Users of our plate reader swap colours for dim samples by changing one block that carries two filters and a beam splitter. Datum: the point where the beams cross.

- **Channel:** 32.4 wide, 40.4 high, centred to 0.2 mm. It is open in front, 18 ahead of the datum. A steel plate closes it 14 behind.
- **Key:** a 3 x 3 mm step runs along the channel's lower right corner, seen from the front.
- **Light:** enters from the left, turns down to the sample, and returns straight up to a detector. Beams are up to 16 mm wide.
- **Optics:** filters 18 across and 3.5 thick, for the entering and the returning light; a mounted splitter 23 x 22 x 6, at 45 degrees.

It must go in one way only, stay put when the machine is knocked, and come out with two fingers at under 15 N. Room in front: 100 mm. 600 a year.

The block locates three optics and slides, so it is milled from 6061-T6 bar and anodised black.

Its section is 32 x 40 mm, for 0.4 mm total play each way. It is 58 mm long: 14 behind the beams to the stop, 44 ahead. So 26 mm stands out of the housing, with a groove 16 mm wide and 3 deep on each side for the fingers.

A 16 mm hole runs from bottom to top, and another enters from the left. The filters sit in 18.1 mm seats in the left and top faces. The splitter slides into a 45-degree slot from the rear end, 24 mm deep. The slot is 7 mm wide, so a loose splitter could tilt by over 2 degrees: it is glued flat against the slot's lower left face, seen from the front. The filters are glued into their seats.

A 4.5 mm notch along one edge clears the channel's step by at least 1.5 mm. Turned any other way, a solid corner meets the step.

A 6 x 3 mm magnet, let into the rear end, holds on the steel plate; I expect about 8 N, to be tested. Edges bevelled by 1.5 mm lead the block in.

CAD program (CadQuery, mm):

```python
"""Filter block."""

import cadquery as cq

CUBE = (28, 40, 32)
BEAM_D = 16
FILTER = (18, 3.5)
KEY, KEY_PLAY, BLOCK_LEAD_IN = 3, 1.5, 1.5  # a step in one corner of the channel lets the filter block in one way only
BLOCK_MAGNET = (13, 9)

w, d, h = CUBE
front = -44
length = w / 2 - front
key = KEY + KEY_PLAY

# About the crossing of its beams: light comes from -z, goes to the sample along -y, and back out along +y.
body = (
    cq.Workplane("XY", origin=((front + w / 2) / 2, 0, 0))
    .box(length, d, h)
    .faces(">X")
    .edges()
    .chamfer(BLOCK_LEAD_IN)
)
for plane, origin, deep in (("ZX", (0, d / 2, 0), d), ("YX", (0, 0, -h / 2), h / 2)):
    body = (
        body.copyWorkplane(cq.Workplane(plane, origin=origin))
        .pushPoints([(0, 0)])
        .cboreHole(BEAM_D, FILTER[0] + 0.1, FILTER[1], deep)
    )

# slot for the dichroic
body = body.cut(
    cq.Workplane("YZ", origin=(w / 2, 0, 0)).slot2D(22 + 7, 7, -45).extrude(-24)
)

body = body.cut(
    cq.Workplane("XY", origin=(front, -d / 2, h / 2 - key))
    .box(length, key, key, centered=False)
)

# finger grooves
body = body.cut(
    cq.Workplane("XZ")
    .pushPoints([(-32, -h / 2 + 1.5), (-32, h / 2 - 1.5)])
    .rect(16, 3)
    .extrude(d / 2, both=True)
)

result = (
    body.copyWorkplane(cq.Workplane("YZ", origin=(w / 2, 0, 0)))
    .pushPoints([BLOCK_MAGNET])
    .hole(6.1, 3)
)
```
